Background: turning the shaft of a honing guide by half a turn must shift its roller's axis by 1.5 to 2 mm. This sleeve sits between shaft and roller.

Positions are from the roller's middle, right positive:
- roller: bore Ø9.525 H7 from -20 to 25 mm, with Ø13 recesses beyond, out to its ends at ±26.5. It spins freely on the sleeve, with about 0.2 mm of end play;
- shaft: Ø4.76, with a flat 1 mm deep and 4.5 long at 28.3, facing 30° round from the direction of shift (from the shaft's axis to the roller's), anticlockwise seen from the right. The sleeve is locked to it;
- frame: inner faces at ±31.3; the sleeve must not rub on the right one;
- a Ø6.6 spring pushes right on the sleeve at -21.6, with up to 12 N.

Load 50 N, in water and fine abrasive with a drop of oil. 8,000 a year.

A bore 0.9 mm off centre gives a shift of 1.8 mm in half a turn. The outside is 9.49 mm, held to js7, so the roller has 0.03 to 0.06 mm of play. The thinnest wall is 1.4 mm, or 1.2 mm under the ring groove.

On the left a flange, 12 mm across and 1.5 mm thick, stops the roller and takes the spring. On the right a groove 0.75 mm wide holds a bought spiral ring. Both lie inside the roller's recesses, so they add no length.

The sleeve runs on to 30.7 mm, 0.6 mm short of the frame, to reach the shaft's flat outside the roller. The M3 set screw goes through the thick side, where there are 3.1 mm of wall for its thread.

303 stainless doesn't rust in the slurry, but it is soft enough for the grit to wear, so the roller's play grows with use. The sleeve is turned first, then bored off centre and cross tapped.

The part in CadQuery (millimetres):

```python
"""Eccentric. It stands along the roller's axis: z is 0 at the roller's middle, and right is up."""

import math

import cadquery as cq

END_PLAY = 0.2
BORE = 4.8
FLAT_TURNED = 30
ROLLER_L = 53
ROLLER_BORE = 25.4 * 3 / 8
ECCENTRIC_D = ROLLER_BORE - 0.035  # the roller's running fit
RECESS_DEEP = 6.5
RECESS_SHALLOW = 1.5
THROW, COLLAR_END, COLLAR_SCREW = 0.9, 30.7, 28.3  # throw and set screw
FLANGE_D, FLANGE_T = 12, 1.5
CLIP_GROOVE = 8.92
CLIP_GROOVE_W = 0.75
SET = 3
COLLAR_HOLE = cq.Plane(
    origin=(-THROW, 0, COLLAR_SCREW),
    xDir=(0, 0, -1),
    normal=(math.cos(math.radians(FLAT_TURNED)), math.sin(math.radians(FLAT_TURNED)), 0),
)
FLANGE_X = -ROLLER_L / 2 + RECESS_DEEP - END_PLAY / 2 - FLANGE_T
CLIP_X = ROLLER_L / 2 - RECESS_SHALLOW + END_PLAY / 2

r, groove, seat = ECCENTRIC_D / 2, CLIP_X + CLIP_GROOVE_W, FLANGE_X + FLANGE_T
sleeve = (
    cq.Workplane("XZ")
    .polyline([
        (0, FLANGE_X), (FLANGE_D / 2, FLANGE_X), (FLANGE_D / 2, seat), (r, seat), (r, CLIP_X), (CLIP_GROOVE / 2, CLIP_X),
        (CLIP_GROOVE / 2, groove), (r, groove), (r, COLLAR_END - 0.3), (r - 0.3, COLLAR_END), (0, COLLAR_END),
    ])
    .close()
    .revolve(360, (0, 0), (0, 1))
)
bore = cq.Workplane("XY").center(-THROW, 0).circle(BORE / 2).extrude(ROLLER_L, both=True)
set_hole = cq.Workplane(COLLAR_HOLE).circle(SET / 2).extrude(ROLLER_BORE)

result = sleeve.cut(bore).cut(set_hole)
```
